This part joins a grinder's loose meat tray to the neck of its head and leads the meat down. The datum is the neck's flat top, 64 mm across flats, with a 51.9 mm bore 41 mm deep that continues at 50.5 mm. A ledge 2.5 mm high crosses the top 29.7 mm behind the axis. The tray's floor, 1 mm thick with a 62.2 mm hole, is to lie with its underside 3.5 mm above the neck. A 49 mm pusher must pass. Meat on the tray tilts it with up to 4 N m, and the tray must not turn, yet it lifts off by hand for washing. Juice must not leak out over the neck. Quantity: 1,500 a year.

Tilt and juice both ask for a long tube inside the neck. I give it a spout 40 mm long, which turns 4 N m into a couple of about 100 N. Juice drips off deep inside the throat and would have to climb 40 mm to leak.

The spout is 51.7 mm outside, 0.2 mm loose so that it lifts out, and 50 mm inside for the pusher. That leaves a 0.85 mm wall. I turn it from hollow bar of 304 stainless, which can be welded to the tray, and bore it while the wall is still thick.

A 65 mm flange, 3.5 mm thick, rests on the neck. A flat on it, 29.5 mm from the axis, lies against the ledge and stops the tray from turning. Above it, a 62 mm step fills the tray's hole flush with the floor, and a funnel narrows from 59 to 50 mm.

The model, in FreeCAD:

```python
"""Tray spigot. z = 0 is the underside of the tray's floor, 3.5 mm above the neck's top; z points up, y back to the ledge."""

import FreeCAD as App
import Part
from FreeCAD import Vector

OCTAGON = 64
NECK_SEAT_R = 25.95
NECK_SEAT_L = 41
LEDGE_Y = 29.7
TRAY_T = 1
COLLAR_R, COLLAR_T = 31, 3.5  # the funnel of the feed hole lies on the neck, flush with the tray's floor
TRAY_SPIGOT_R, TRAY_SPIGOT_FLAT, TRAY_PLAY = 32.5, LEDGE_Y - 0.2, 0.1
SPOUT_R, SPOUT_BORE_R, SPOUT_L = NECK_SEAT_R - TRAY_PLAY, 25, NECK_SEAT_L - 1  # the spigot's tube steadies the tray, and its juice drips off deep inside the throat

SPOUT_END = -COLLAR_T - SPOUT_L
SPOUT = [(SPOUT_R - 0.3, SPOUT_END), (SPOUT_R, SPOUT_END + 1), (SPOUT_R, -COLLAR_T), (TRAY_SPIGOT_R, -COLLAR_T)]
COLLAR = [(TRAY_SPIGOT_R, 0), (COLLAR_R, 0), (COLLAR_R, TRAY_T)]
FUNNEL = [(COLLAR_R - 1.5, TRAY_T), (SPOUT_BORE_R, 1 - COLLAR_T), (SPOUT_BORE_R, SPOUT_END)]

flat = Part.makeBox(OCTAGON, OCTAGON, COLLAR_T, Vector(-OCTAGON / 2, TRAY_SPIGOT_FLAT, -COLLAR_T))
points = [Vector(r, 0, z) for r, z in SPOUT + COLLAR + FUNNEL]
profile = Part.Face(Part.makePolygon(points + points[:1]))
spigot = profile.revolve(Vector(0, 0, 0), Vector(0, 0, 1), 360).cut(flat)

result = spigot
Part.show(result)
```
